We need the clear waist of an underwater vehicle's hull. It joins two metal side shells, and a camera inside looks out through it all round.

Take the mid-plane between the shells as datum. Each shell has a round seat of 226.4 mm bore, 3 mm deep, whose flat floor lies 41 mm from the datum. In each floor is a groove from diameter 209 to 217 for a 3 mm O-ring, which must be fully covered. Inside, the camera's hood sweeps out to a radius of 99.8 mm and must not touch at depth.

The vehicle dives to 200 m, so 2 MPa acts from outside, and the shells press on the ends with about 80 kN. Water may be salt or fresh. We build 400 a year.

The camera must see through the whole ring, so I make it from one piece of cast acrylic tube, turned and then polished. The seats settle the length, 82 mm, and the outside, 226 mm, which leaves 0.4 mm of play on diameter.

The wall is my choice. Under 8.5 mm it would no longer cover the O-ring groove. I take 12 mm, which gives a bore of 202. At 2 MPa the inner wall then bears 2 × 2 × 113² / (113² − 101²) = 20 MPa. With a stiffness of 3,000 MPa it closes in by about 0.7 mm on radius, which still leaves 0.5 mm to the hood. The 80 kN on the two lands beside the groove make about 18 MPa.

The ends stay flat, as they are the sealing faces. Small chamfers, 0.8 outside and 0.5 inside, guard the edges and help the drum into its seats. There are no holes or steps to start a crack.

CAD program (FreeCAD, mm):

```python
"""Window drum."""

import FreeCAD as App
import Part
from FreeCAD import Vector

HALF_GAP = 38
DRUM_OD = 226
DRUM_ID = 202
DRUM_SEAT = 3


def profile(*points):
    """Half section of a turned piece from corners (diameter, z); a third number is a chamfer."""
    corners = [Vector(p[0] / 2, 0, p[1]) for p in points]
    outline = []
    for i, p in enumerate(points):
        corner = corners[i]
        if len(p) == 3:
            for neighbour in (corners[i - 1], corners[(i + 1) % len(corners)]):
                direction = (neighbour - corner).normalize()
                outline.append(corner + direction * p[2])
        else:
            outline.append(corner)
    return Part.Face(Part.makePolygon(outline + outline[:1]))


half = HALF_GAP + DRUM_SEAT
section = profile((DRUM_ID, -half, 0.5), (DRUM_OD, -half, 0.8), (DRUM_OD, half, 0.8), (DRUM_ID, half, 0.5))
drum = section.revolve(Vector(0, 0, 0), Vector(0, 0, 1), 360)

result = drum
Part.show(result)
```
